Behind the panel of a bench pressure gauge, three needle valves control dry gas at up to 4 bar or rough vacuum, and each needs a body, 600 a year. Distances are back from the panel's front face: the panel is 3.04 mm thick with a 16.5 mm hole; a bonnet with an M16 x 1 thread reaches through it to 11 mm and clamps the body against the panel; and the needle's cone closes a 4 mm seat at 30 mm, while its 9.8 mm collar carries a 7.5 x 1.5 O-ring in a 7.6 mm groove, from 20.5 to 22.5 mm when shut, and moves 3 mm forward to open. Male G1/8 fittings join from behind and from above, a spanner must hold the body while the bonnet is undone, and a case flange stands 23 mm to one side of the axis.

Leak-tight closing depends on the cone meeting its seat squarely. The M16 thread, the 10 mm bore and the 4 mm seat are therefore turned in one chucking, in C360 brass. At 4 bar the gas pushes on the cone with only 0.4 x 12.6 = 5 N.

Hexagon bar gives the spanner its grip and the upper fitting a flat to seal on. The bar is 32 mm across flats because the side port's tap drill goes 9.5 mm deep at its full width. From flat to bore there are 11 mm; a 27 mm bar would have 8.5 mm, and the drill would cut a wide opening into the bore. The corners reach 18.5 mm, inside the 23 mm limit.

The O-ring measures 10.6 mm over its groove, so the bore squeezes it by 20 %. An 11.2 mm lead-in lets it enter uncut. The 3.5 mm side passage begins 2.7 mm behind the groove, so the ring never crosses its edge.

The model, in CadQuery:

```python
"""Valve body."""

import cadquery as cq
from math import cos, radians, tan

POINT = tan(radians(20)) / 2  # length of a 140 degree drill point, in diameters
# threads: diameter, pitch, end
PORT = (9.73, 0.907, -8)  # G1/8
PASSAGE = 3.5  # gas drillings
PANEL_T = 3.04
VALVE_AF = 32
VALVE_END = -48
VALVE_TAP = (16, 1, -12.5)
VALVE_BORE, VALVE_BORE_END, VALVE_SEAT, SEAT_D, VALVE_OUTLET = 10, -29, -30, 4, -27
LEAD_IN = (11.2, -15, -16)  # for the needle's O-ring: mouth, from, to
VALVE_SIDE = cq.Plane((0, VALVE_AF / 2, VALVE_OUTLET), (1, 0, 0), (0, 1, 0))
VALVE_REAR = cq.Plane((0, 0, VALVE_END), (1, 0, 0), (0, 0, -1))


def turned(*points):
    """Revolves a profile of (radius, z) points about the z axis."""
    return cq.Workplane("XZ").polyline(points).close().revolve(360, (0, 0, 0), (0, 1, 0))


def drilled(d, start, end):
    return turned((0, start), (d / 2, start), (d / 2, end), (0, end - POINT * d))


def tapped(thread):
    """A threaded hole down from z = 0, with its core drilled 1.6 pitches deeper."""
    d, pitch, end = thread
    core = round(d - pitch, 1)
    drill_end = end - 1.6 * pitch
    return turned(
        (0, 0),
        (d / 2, 0),
        (d / 2, end),
        (core / 2, end),
        (core / 2, drill_end),
        (0, drill_end - POINT * core),
    )


def hexagon(across_flats, bottom, top):
    """Its corners are chamfered at both ends."""
    small, large, bevel = 0.96 * across_flats, 1.16 * across_flats, 0.06 * across_flats
    envelope = turned(
        (0, bottom),
        (small / 2, bottom),
        (large / 2, bottom + bevel),
        (large / 2, top - bevel),
        (small / 2, top),
        (0, top),
    )
    return (
        cq.Workplane("XY", origin=(0, 0, bottom))
        .polygon(6, across_flats / cos(radians(30)))
        .extrude(top - bottom)
        .intersect(envelope)
    )


mouth, lead_start, lead_end = LEAD_IN
needle_bore = turned(
    (0, VALVE_TAP[2]),
    (mouth / 2, VALVE_TAP[2]),
    (mouth / 2, lead_start),
    (VALVE_BORE / 2, lead_end),
    (VALVE_BORE / 2, VALVE_BORE_END),
    ((VALVE_BORE - 0.2) / 2, VALVE_BORE_END),
    ((VALVE_BORE - 0.2) / 2, VALVE_SEAT),
    (0, VALVE_SEAT),
)

port = tapped(PORT).val()
passage = drilled(PASSAGE, 0, -VALVE_AF / 2).val()

result = (
    hexagon(VALVE_AF, VALVE_END, -PANEL_T)
    .cut(tapped(VALVE_TAP))
    .cut(needle_bore)
    .cut(drilled(SEAT_D, VALVE_SEAT, VALVE_END))
    .cut(cq.Workplane(obj=port.moved(VALVE_REAR.location)))
    .cut(cq.Workplane(obj=port.moved(VALVE_SIDE.location)))
    .cut(cq.Workplane(obj=passage.moved(VALVE_SIDE.location)))
)
```
